- Carries condensate from the gutter of a cold aluminium bed down to a pan under the deck.
- Heights from the bed's underside: gutter floor +6 mm, deck plate -40 to -48, pan rim -103, pan floor -117.
- The bed has an 8.1 mm through hole that opens into the gutter; the deck has an 11 mm hole in line with it.
- The pan is taken out straight down and must not catch.
- Bed at 4 to 8 °C, air below up to 40 °C. Heat led into the bed is cooling lost.
- Water, with some ethanol from cleaning; no pressure.
- 300 a year.

Water has to run down, and little heat may come up. That decides the material. A stainless tube of 8 mm with a 0.5 mm wall has 11.8 mm² of metal. The air warms it all the way up to the deck, so only the 40 mm in the foam between deck and bed hold the heat back. Over these and 36 K it conducts up to 16 W/m K x 11.8 mm² x 36 / 0.04 m = 0.17 W. Aluminium conducts ten times as well, and the same tube in it would lead in several times as much. Stainless also stands constant wetting.

It is bought tube, sawn to 105.2 mm and passivated. The top 5.5 mm is bonded in the bed and ends half a millimetre under the gutter's floor, so no rim dams the water. The lower end stops 3.5 mm above the pan's rim, and the pan comes away freely. The 7 mm bore lets drops fall through.

CAD program (OpenSCAD, mm):

```openscad
// Drain tube. z = 0 is its lower end, 99.7 below the bed's underside.
// BOTTOM (the cabinet's underside), BED_Z and RACK_Z are heights above the bench.

$fn = 96;

BOTTOM = 46.8;
BED_Z = 166;
BED_T = 10;
GUTTER = 4;
RACK_Z = BED_Z + BED_T;

outer = 8;
inner = 7;
length = RACK_Z - GUTTER - BOTTOM - 20;
eps = 0.01;

difference() {
    cylinder(d = outer, h = length);
    translate([0, 0, -eps])
        cylinder(d = inner, h = length + 2 * eps);
}
```
